This pin joins a bushed link to a steel fork in the lift of a warehouse robot, at six places, so 3,000 are needed a year. The fork has two 10 mm cheeks bored 20 mm, 15.5 mm apart, with a dry bush of 20 mm bore between them that swings through up to 39° under 7 kN; a 3 mm keeper plate lies on the fork's outer face, its straight edge 8.2 mm from the pin's axis. The pin must come out with hand tools after years indoors without grease.

A dry bush wants a hard, smooth pin, so this one is turned from C45, induction hardened and ground to 19.96 mm.

The load bends it between the cheeks. Taken as a point load over their centres, 7 kN × 25.5 mm / 4 is 45 N m, or 57 MPa in the full section.

A groove 3.4 mm wide and 16 mm across starts level with the fork's outer face. The keeper's edge reaches 1.8 mm into it and stays 0.2 mm off its floor, so the keeper holds the pin endways without clamping it. The groove runs all round; the pin needs no set position and can be turned entirely on the lathe. It lies outside the cheeks, where there is no bending.

The pin stands 6.4 mm out of the fork. The inner end is flush and has a 1 mm chamfer to find the second bore.

CAD program (build123d, mm):

```python
"""Link pin."""

from build123d import *

PIN_D = 20
PIN_PLAY = 0.04
BUSH_FLANGE = 1.5
PLATE_T = 12
LINK_PLAY = 1
LINK_CHEEK = 10
KEEPER_GROOVE = 16
KEEPER_SLOT = 3.4
JOURNAL = PLATE_T + BUSH_FLANGE + 2 * LINK_PLAY
LINK_FORK = JOURNAL + 2 * LINK_CHEEK


def flat(points):
    return Face(Wire.make_polygon(points))


def turned(profile):
    """A round solid about Z from its (diameter, z) corners."""
    return Solid.revolve(flat([(d / 2, 0, z) for d, z in profile]), 360, Axis.Z)


PIN_END = KEEPER_SLOT + 3
width = LINK_FORK

d, end, groove = PIN_D - PIN_PLAY, PIN_END, KEEPER_SLOT
with BuildPart() as part:
    add(turned([(0, end), (d - 1, end), (d, end - 0.5), (d, groove), (KEEPER_GROOVE, groove), (KEEPER_GROOVE, 0), (d, 0), (d, 1 - width), (d - 2, -width), (0, -width)]))

result = part.part
```
